- Closes the open ducts on the back of a shower head's channel plate and carries the joint to the valve block.
- Datum: centre of the head's front rim; y up, z forward.
- Channel plate (ABS): ducts 6 wide between 1.4 mm walls that end at z −12.7. Centre lines: −8/−47, −8/−34.5, −47/−34.5, −51.5/−30, −51.5/−6, −45.5/0, 0.5/0; also 8/−47 to 8/27, and −44 to 44 at y −27 and y 27. A round opening of 6 at 0/−47, and a chamber 24 × 30 centred at 24.5/0.
- Three feed ports of 5 mm at x −8, 0 and 8, y −47.
- Gasket: three joined rings, 8.2 wide and 2.5 thick, to be squeezed by a fifth against the valve block's face at z −16.1.
- Water up to 60 °C; allow 5 bar in the ducts and 0.4 bar in the wide chamber.
- 100,000 a year.

The cover has to join the duct walls without a leak along their whole length, so it is moulded in the same ABS and welded ultrasonically. An energy director 0.3 mm high runs round every duct. A lip 1.3 mm high drops into the ducts and locates the cover before welding. The cover first rests on the energy director, so a lip of 0.4 mm would enter by only 0.1 mm. This one enters by 1 mm, and in ducts 2.6 mm deep it ends 1.3 mm above the floor once welded. Its two sides then take 2 × 0.9 × 1.3 = 2.3 mm² of a duct's 6 × 2.6 = 15.6 mm².

It is 1.4 mm thick. Over a 6 mm duct, 5 bar gives 0.5 × 6² / (2 × 1.4²) = 4.6 MPa. The wide chamber is the weaker span: though it sees only 0.4 bar, the same sum gives 0.04 × 24² / (2 × 1.4²) = 5.9 MPa, the highest in the cover. Both are well under the 25 MPa or so that ABS keeps at 60 °C.

Its back lies at z −14.1, which leaves 2.0 mm for the 2.5 mm gasket: the fifth that is asked for. A pad of 27 × 11 mm surrounds the ports. On it a rim 1.8 mm high confines the gasket, and stops 0.2 mm short of the valve block so that the gasket, not the rim, takes the load.

The parting line is on the rim, and the gate at the pad.

The part in FreeCAD (millimetres):

```python
"""Channel cover."""

import math
import FreeCAD as App
import Part
from FreeCAD import Vector

DUCT_BACK = -12.7
COVER_BACK = -14.1
PAD = -16.1
RIB = 1.4
RIDGE_W, RIDGE_H = 0.56, 0.3  # energy directors, drawn as moulded; they melt into the other piece's land
LIP_H = 1.3  # enters the ducts by 1 mm while the cover still rests on its energy directors
COLUMN, ROW, FIRST_ROW = 11, 6, 9
JET_Y, JET_X = FIRST_ROW + 3 * ROW, 4 * COLUMN
PORT_Y = -47
PORT_PITCH = 8
PORT_D = 5
PAD_W = 27
PAD_H = 11
PORTS = [Vector(k * PORT_PITCH, PORT_Y, 0) for k in (-1, 0, 1)]
DUCT_W = 6
GASKET_D = 8.2
BLADE_DUCT = [
    PORTS[0],
    Vector(-PORT_PITCH, -34.5, 0),
    Vector(-47, -34.5, 0),
    Vector(-51.5, -30, 0),
    Vector(-51.5, -6, 0),
    Vector(-45.5, 0, 0),
    Vector(0.5, 0, 0),
]
# the walk round the branching jet ducts, counter-clockwise
JET_DUCTS = [
    PORTS[2],
    Vector(PORT_PITCH, -JET_Y, 0),
    Vector(JET_X, -JET_Y, 0),
    Vector(PORT_PITCH, -JET_Y, 0),
    Vector(PORT_PITCH, JET_Y, 0),
    Vector(JET_X, JET_Y, 0),
    Vector(-JET_X, JET_Y, 0),
    Vector(PORT_PITCH, JET_Y, 0),
    Vector(PORT_PITCH, -JET_Y, 0),
    Vector(-JET_X, -JET_Y, 0),
    Vector(PORT_PITCH, -JET_Y, 0),
]
BRIDGE_X, BRIDGE_W, BRIDGE_H = 24.5, 24, 30
BRIDGE_R = 2
UP = Vector(0, 0, 1)


def towards(angle):
    return Vector(math.cos(math.radians(angle)), math.sin(math.radians(angle)), 0)


def bends(loop, reach, crease, z):
    """Centre, radius, turn and three arc points of each bend of the outline that runs at reach outside the loop.

    Inward corners are sharp at the reach crease and round off from there.
    """
    headings = [math.degrees(math.atan2(b.y - a.y, b.x - a.x)) for a, b in zip(loop, loop[1:] + loop[:1])]
    found = []
    for i, point in enumerate(loop):
        bearing = headings[i - 1] - 90
        turn = (headings[i] - headings[i - 1] + 135) % 360 - 135
        if turn > 0:
            centre, radius = point, reach
        else:
            centre = point + towards(bearing + turn / 2) * (crease / math.cos(math.radians(turn / 2)))
            radius = reach - crease
        centre = centre + UP * z
        arc = [centre + towards(bearing + turn * k) * radius for k in (0, 0.5, 1)]
        found.append((centre, radius, turn, arc))
    return found


def outline_face(corners):
    edges = []
    for (_, radius, _, arc), following in zip(corners, corners[1:] + corners[:1]):
        if radius:
            edges.append(Part.Arc(*arc).toShape())
        edges.append(Part.makeLine(arc[2], following[3][0]))
    return Part.Face(Part.Wire(edges))


def band(loop, reach, z, height):
    """A straight-walled band round the loop, or a disc round a single point."""
    if len(loop) == 1:
        return Part.makeCylinder(reach, height, loop[0] + UP * z)
    return outline_face(bends(loop, reach, reach, z)).extrude(UP * height)


def tapered_band(loop, foot, crest, z, height, rounded):
    """A band whose reach goes from foot to crest, with rounded or sharp inward corners."""
    if len(loop) == 1:
        return Part.makeCone(foot, crest, height, loop[0] + UP * z)
    lower = bends(loop, foot, foot, z)
    upper = bends(loop, crest, foot if rounded else crest, z + height)
    faces = [outline_face(lower), outline_face(upper)]
    for i, (centre, _, turn, low) in enumerate(lower):
        _, radius, _, high = upper[i]
        if radius:
            start = 0 if turn > 0 else 2
            faces.append(Part.makeLine(low[start], high[start]).revolve(centre, UP, abs(turn)))
        following = (i + 1) % len(loop)
        low_end, high_end = lower[following][3][0], upper[following][3][0]
        faces.append(Part.Face(Part.makePolygon([low[2], low_end, high_end, high[2], low[2]])))
    return Part.makeSolid(Part.makeShell(faces))


def feed_ducts(grow):
    """Blade duct, jet ducts, middle port, and the bridge that carries the rain past the blade's trough."""
    x, y = BRIDGE_W / 2 - BRIDGE_R, BRIDGE_H / 2 - BRIDGE_R
    bridge = [Vector(BRIDGE_X + i * x, j * y, 0) for i, j in ((-1, -1), (1, -1), (1, 1), (-1, 1))]
    return [
        (BLADE_DUCT + BLADE_DUCT[-2:0:-1], DUCT_W / 2 + grow),
        (JET_DUCTS, DUCT_W / 2 + grow),
        ([PORTS[1]], DUCT_W / 2 + grow),
        (bridge, BRIDGE_R + grow),
    ]


def weld_ridges(z):
    """An energy director round each passage, standing on the level z."""
    outer_foot = feed_ducts((RIB + RIDGE_W) / 2)
    outer_crest = feed_ducts(RIB / 2 + 0.05)
    inner_foot = feed_ducts((RIB - RIDGE_W) / 2)
    inner_crest = feed_ducts(RIB / 2 - 0.05)
    ridges = []
    for (loop, rim), (_, rim_crest), (_, foot), (_, crest) in zip(outer_foot, outer_crest, inner_foot, inner_crest):
        core = tapered_band(loop, foot, crest, z, RIDGE_H, False)
        ridges.append(tapered_band(loop, rim, rim_crest, z, RIDGE_H, True).cut(core))
    return ridges


pad = Part.makeBox(PAD_W, PAD_H, DUCT_BACK - COVER_BACK, Vector(-PAD_W / 2, PORT_Y - PAD_H / 2, COVER_BACK))
upright = [e for e in pad.Edges if abs(e.Vertexes[0].Z - e.Vertexes[1].Z) > 0.1]
cover = pad.makeFillet(2, upright)
for loop, reach in feed_ducts(RIB):
    cover = cover.fuse(band(loop, reach, COVER_BACK, DUCT_BACK - COVER_BACK))
cover = cover.removeSplitter()

# lip that locates it in the ducts
for (loop, outside), (_, inside) in zip(feed_ducts(-0.1), feed_ducts(-1)):
    lip = band(loop, outside, DUCT_BACK, LIP_H)
    cover = cover.fuse(lip.cut(band(loop, inside, DUCT_BACK, LIP_H)))

for ridge in weld_ridges(DUCT_BACK):
    cover = cover.fuse(ridge)

# rim that confines the neck gasket
neck = [PORTS[0], PORTS[2]]
rim_back = PAD + 0.2
gasket_rim = band(neck, (PAD_H - 0.4) / 2, rim_back, COVER_BACK - rim_back).cut(
    band(neck, (GASKET_D + 0.1) / 2, rim_back, COVER_BACK - rim_back)
)
cover = cover.fuse(gasket_rim)

for port in PORTS:
    cover = cover.cut(Part.makeCylinder(PORT_D / 2, 20, port - UP * 20))

result = cover.removeSplitter()
Part.show(result)
```
